- Bare board for a guitar pedal's circuit: outline and drilling only. 5,000 a year.
- Datum: pedal centre; x across, y to the far end.
- It lies under four potentiometers and is soldered to their legs, each 1 x 0.4 mm: x = ±12, ±17 and ±22, at y = 27 and y = -3.
- Lamp legs, 0.5 mm square, at (±1.27, -5).
- It takes a two-way header for the power lead, from the far end, and a four-way header for the footswitch lead, from the near end. Pins are 0.5 mm at 2 mm pitch; bodies are 4.5 mm wide and hang 8 mm below the board when mated.
- Audio sockets cross about 3.5 mm below the board, from y = -10.4 to 5.4.
- Room: 54.5 mm between ribs on the side walls; footswitch case from y = -22.5; power terminals from y = 44.

The legs, the lamp and the room around them leave two things to choose: the outline and the header places.

The board is 1.6 mm FR4, 52 x 58 mm, with R2 corners. Its width passes the wall ribs with about 1.2 mm on each side. It runs from y = -19 to 39, which leaves 3.5 mm to the footswitch and 5 mm to the power terminals.

Both headers sit near the ends, where their leads arrive: power at y = 35, footswitch at y = -15. The second keeps its 8 mm deep plug 2.3 mm clear of the audio sockets; over them it would not fit.

Hole sizes follow the leg diagonals. The 1 x 0.4 mm legs measure 1.08 mm and get 1.3 mm holes. The lamp's measure 0.71 mm and get 0.9 mm. Header pins get 0.8 mm.

CAD program (FreeCAD, mm):

```python
"""Main board."""

import FreeCAD as App
import Part
from FreeCAD import Vector

UPPER_ROW, LOWER_ROW = 43, 13
KNOB_X = 17
POTS = {"bass": (-KNOB_X, LOWER_ROW), "treble": (KNOB_X, LOWER_ROW), "level": (-KNOB_X, UPPER_ROW), "drive": (KNOB_X, UPPER_ROW)}
LED_Y = -5
LEG_REACH = 16
LEG_PITCH = 5
LEG_HOLE = 1.3
BOARD_T = 1.6
BOARD_R = 2
LED_PITCH = 2.54
LED_LEG_HOLE = 0.9
MAIN_W = 52
MAIN_FROM = -19
MAIN_TO = 39
LEGS = {name: [(x + k * LEG_PITCH, y - LEG_REACH) for k in (-1, 0, 1)] for name, (x, y) in POTS.items()}
LED_LEGS = [(k * LED_PITCH / 2, LED_Y) for k in (-1, 1)]
PH_PITCH = 2
PH_HOLE = 0.8
POWER_Y, POWER_WAYS = MAIN_TO - 4, ("plus", "minus")
SIGNAL_Y, SIGNAL_WAYS = MAIN_FROM + 4, ("send", "ground", "lamp", "return")
MAIN_PADS = {name: (((len(ways) - 1) / 2 - k) * PH_PITCH, y)
             for y, ways in ((POWER_Y, POWER_WAYS), (SIGNAL_Y, SIGNAL_WAYS)) for k, name in enumerate(ways)}


def turned_over(points):
    """Places on a board, whose x runs against the pedal's."""
    return [(-x, y) for x, y in points]


board = Part.makeBox(MAIN_W, MAIN_TO - MAIN_FROM, BOARD_T, Vector(-MAIN_W / 2, MAIN_FROM, 0))
board = board.makeFillet(BOARD_R, [e for e in board.Edges if e.BoundBox.ZLength > BOARD_T / 2])
for d, places in ((LEG_HOLE, sum(LEGS.values(), [])), (LED_LEG_HOLE, LED_LEGS), (PH_HOLE, MAIN_PADS.values())):
    holes = [Part.makeCylinder(d / 2, BOARD_T, Vector(x, y, 0)) for x, y in turned_over(places)]
    board = board.cut(holes)

result = board
Part.show(result)
```
